- Need: 20,000 a year, to shut coolant out of a motor's encoder and carry its signal socket.
- Datum: joint face, z = 0, rearward positive; 0° points at the socket.
- Joint: fits over a Ø90 register 5 mm long that holds an O-ring. Four M4 × 14 screws on Ø108 at 22.5° and its quarter turns; threads 7.2 deep.
- Inside: encoder Ø48 reaching z = 36, with a loop of wires round it out to Ø81.
- Socket: 29 mm square flange, flat seat 67 from the axis, centred at z = 15, four M2.5 on a 23 mm square. Seven 1 mm wires drop through it.
- Room: nothing beyond z = 60.
- Loads: cable tugs and knocks only.

A closed cup with a side tower is a natural die casting, here in A380. The main die draws along the axis and one slide forms the tower's bore, about Ø23.

The cup is 46 mm long with a 3 mm end wall, leaving 7 mm behind the encoder. Its side wall is about 2.8 mm over the O-ring. Only the joint face and the first 6 mm of bore need turning, to Ø90 with a flared lead-in that lets the O-ring enter uncut.

Four ears 8 mm thick take the screws and leave them 6 mm of thread. The tower top is milled flat for the socket's seal, then drilled and tapped.

Twenty-one outside ribs stand in groups between the ears and add surface and stiffness. The group beside the tower has only three, because the tower takes the place of the rest.

The part in CadQuery (millimetres):

```python
"""Encoder cover. The socket, at the brief's 0°, is on +y; angles run anticlockwise as seen from the rear."""

from math import cos, radians, sin, tan
import cadquery as cq

FRAME = 130
STOCK, DRAFT, CORE_DRAFT, PIN_DRAFT, LEAD_IN = 0.6, 1.5, 2, 2.5, 0.5
REGISTER_L = 5
RAMP_L, RAMP_H = 1, 0.4  # lead-in for O-rings and press fits
PITCH = {2.5: 0.45, 3: 0.5, 4: 0.7, 6: 1}
CLEARANCE = {2.5: 2.9, 3: 3.4, 4: 4.5, 6: 6.6}
MOUTH = 0.3  # chamfer on holes
CORE_PIN_D = 4.6
PAD_W = 30
WELL_D = 23
COVER_L, COVER_D, COVER_DRAFT = 46, 95.6, 1
COVER_BORE, COVER_END = 90, 3
COVER_RIBS, COVER_RIB_PITCH, COVER_RIB_W, COVER_RIB_R = 6, 5.6, 3.2, 51.3
COVER_PCD = 108
EAR_W = 10
EAR_T = 8
TOWER_LEAN, TOWER_H = 22.5, 67
TOWER_PIN = (-13, 50.5)
PLATE_HOLES = 23
PLATE_THREAD = (2.5, 5)


def polar(r, angle):
    return r * cos(radians(angle)), r * sin(radians(angle))


def turned(points, angle):
    """Corners (x, y) turned about the origin."""
    c, s = polar(1, angle)
    return [(x * c - y * s, x * s + y * c) for x, y in points]


def lean(length, angle=DRAFT):
    return length * tan(radians(angle))


def revolved(corners):
    """A solid of revolution about z, through corners (r, z)."""
    return cq.Workplane("XZ").polyline(corners).close().revolve(360, (0, 0, 0), (0, 1, 0))


def pad_plane(height, z=PAD_W / 2):
    """The seat of a connector: z outward, y toward the joint face."""
    return cq.Plane(origin=(0, height, z), xDir=(1, 0, 0), normal=(0, 1, 0))


QUARTERS = (0, 90, 180, 270)
COVER_SCREWS = [polar(COVER_PCD / 2, a) for a in QUARTERS]
PLATE_SCREWS = [turned([(PLATE_HOLES / 2, PLATE_HOLES / 2)], a)[0] for a in QUARTERS]
EAR_HOLES = turned(COVER_SCREWS, TOWER_LEAN)


def drill_depth(d, depth):
    """To the point of the 140 degree tap drill, two pitches and its cone past the thread."""
    return round(depth + 2 * PITCH[d] + lean((d - PITCH[d]) / 2, 20), 1)


def tapped_hole(d, depth):
    """A blind thread with its chamfer and tap drill, from z = 0 down."""
    r, core, point = d / 2, (d - PITCH[d]) / 2, drill_depth(d, depth)
    return revolved([(0, 0), (r + MOUTH, 0), (r, -MOUTH), (r, -depth), (core, -depth), (core, lean(core, 20) - point), (0, -point)])


def tower_bore():
    """What the die's slide forms in the tower."""
    return (
        cq.Workplane("XZ", origin=(0, TOWER_H + 2, PAD_W / 2))
        .circle(WELL_D / 2)
        .extrude(TOWER_H + 7 - COVER_BORE / 2, taper=CORE_DRAFT)
    )


def cover_casting():
    """As it leaves the die, which parts at the joint face."""
    room, floor = COVER_BORE / 2 - 0.3, COVER_L - COVER_END
    ribs = [a + 45 + (k - (COVER_RIBS - 1) / 2) * COVER_RIB_PITCH for a in QUARTERS for k in range(COVER_RIBS)]
    casting = (
        revolved([(0, -STOCK), (COVER_D / 2, -STOCK), (COVER_D / 2 - lean(COVER_L, COVER_DRAFT), COVER_L), (0, COVER_L)])
        .edges(">Z")
        .fillet(1)
    )
    # Ribs midway between the ears, but where the tower stands
    rib = (
        cq.Workplane("XY", origin=(COVER_RIB_R - 4, 0, -STOCK))
        .placeSketch(cq.Sketch().rect(8, COVER_RIB_W).vertices().fillet(1.4))
        .extrude(COVER_L - LEAD_IN, taper=0.7)
        .faces(">Z")
        .edges()
        .fillet(0.7)
    )
    for a in ribs:
        if not 45 < a < 90:
            casting = casting.union(rib.rotate((0, 0, 0), (0, 0, 1), a + TOWER_LEAN))
    # Ears, drafted from their joint outline
    ear_outline = (
        cq.Workplane("XY", origin=(0, 0, -STOCK))
        .polarArray(COVER_PCD / 2 - EAR_W / 2, TOWER_LEAN, 360, 4)
        .slot2D(2 * EAR_W, EAR_W)
        .extrude(EAR_T)
        .pushPoints([(-PAD_W / 2, EAR_HOLES[1][1] - 0.5)])
        .rect(EAR_W, EAR_W)
        .extrude(EAR_T)
        .faces("<Z")
        .wires()
    )
    ears = ear_outline.toPending().extrude(EAR_T + STOCK, taper=CORE_DRAFT, combine=False)
    # Tower of the feedback connector
    tower = (
        cq.Workplane("XY", origin=(0, TOWER_H + STOCK + 0.3 - 15, -STOCK))
        .rect(PAD_W, 30)
        .extrude(PAD_W + STOCK, taper=COVER_DRAFT)
    )
    cavity = (
        revolved([(0, -STOCK), (room, -STOCK), (room - lean(floor), floor), (0, floor)])
        .edges(">Z")
        .fillet(1.5)
    )
    # A tapered pin of the die
    core_pin = (
        cq.Workplane("XY", origin=(*TOWER_PIN, -STOCK))
        .circle(CORE_PIN_D / 2)
        .extrude(EAR_T / 2 + STOCK, taper=PIN_DRAFT)
    )
    return casting.union(ears).union(tower).cut(cavity).cut(tower_bore()).cut(core_pin)


r = COVER_BORE / 2
# Turned: joint face, and the bore that goes over the O-ring
turning = revolved([(0, -1), (FRAME, -1), (FRAME, 0), (r + RAMP_H, 0), (r, RAMP_L), (r, REGISTER_L + 1), (r - 1, REGISTER_L + 2), (0, REGISTER_L + 2)])
seat = cq.Workplane(pad_plane(TOWER_H)).box(2 * PAD_W, 2 * PAD_W, 5, centered=(True, True, False))
thread = tapped_hole(*PLATE_THREAD).val()
plate_threads = (
    cq.Workplane(pad_plane(TOWER_H))
    .pushPoints(PLATE_SCREWS)
    .eachpoint(lambda loc: thread.moved(loc), True)
)
ear_holes = cq.Workplane("XY").pushPoints(EAR_HOLES).circle(CLEARANCE[4] / 2).extrude(COVER_L, both=True)

cover = cover_casting().cut(turning).cut(seat).cut(plate_threads).cut(ear_holes)

result = cover
```
